The front of a light cleaning robot rests on one trailing caster. We need its roller, 100,000 a year.

It turns on a fixed steel axle 2 mm across, whose centre is 7.5 above the floor. The swivelling carrier has a pocket for it, centred on the axle: 16.4 long in the rolling direction and 13 wide, with corners of 5 mm radius seen from above. The pocket's roof is 15.7 above the floor.

The roller carries up to 7 N at 0.2 m/s. The carrier swings round whenever the robot turns, so the roller is often twisted on the spot. It must not mark wooden floors or rattle on tile joints, and it will meet grit, hair and water.

The axle's height fixes the diameter at 15. The shape along the axle is mine to choose, and I make it a barrel, 12 wide. It touches the floor near its middle, so it twists with little scrubbing when the carrier swings. The barrel also fits the pocket: at 6 mm from the middle, the rounded corners leave only about 5.4 mm each side of the axle, and a plain cylinder would need 7.5.

TPU is soft enough to spare the floor and quiet on joints, and it resists wear by grit. At 0.2 m/s the roller turns at 255 rpm under 7 N, light work for a plain 2.2 bore on a steel pin.

A ring-shaped recess in each end leaves a 1.6 web between hub and tread. Without it, the middle would be a solid lump that shrinks unevenly. The injection mould parts round the largest diameter.

The model, in OpenSCAD:

```openscad
// Caster roller, with its axle along z and its middle at the origin, which is 7.5 above the floor in use.

$fn = 96;

RUN = 0.2;  // on the diameter of a moulded bearing
LEAD = 0.2;
ROLLER_D = 15;
ROLLER_W = 12;
PIN_D = 2;

eps = 0.01;
half = ROLLER_W / 2;
r = ROLLER_D / 2;

// The tread is an arc from shoulder to shoulder, r from the axle at its middle.
shoulder = [3.6, half - 0.8];
tread_x = (r * r - shoulder * shoulder) / (2 * (r - shoulder[0]));
tread_r = r - tread_x;
tread_angle = atan2(shoulder[1], shoulder[0] - tread_x);
tread_steps = 48;

module body() {
    rotate_extrude()
        polygon(concat(
            [[0, -half], [2.2, -half]],
            [for (i = [0 : tread_steps])
                let (a = tread_angle * (2 * i / tread_steps - 1))
                [tread_x + tread_r * cos(a), tread_r * sin(a)]],
            [[2.2, half], [0, half]]
        ));
}

// Ring-shaped recess between the hub and the tread, open at the top.
module recess() {
    rotate_extrude()
        polygon([[2.4, half], [2.5, 0.8], [4.6, 0.8], [4.7, half]]);
}

// A through hole with a lead-in at its top.
module bore(d) {
    rotate_extrude()
        polygon([
            [0, -half - eps],
            [d / 2, -half - eps],
            [d / 2, half - LEAD],
            [d / 2 + LEAD + eps, half + eps],
            [0, half + eps]
        ]);
}

difference() {
    body();
    recess();
    mirror([0, 0, 1]) recess();
    bore(PIN_D + RUN);
}
```
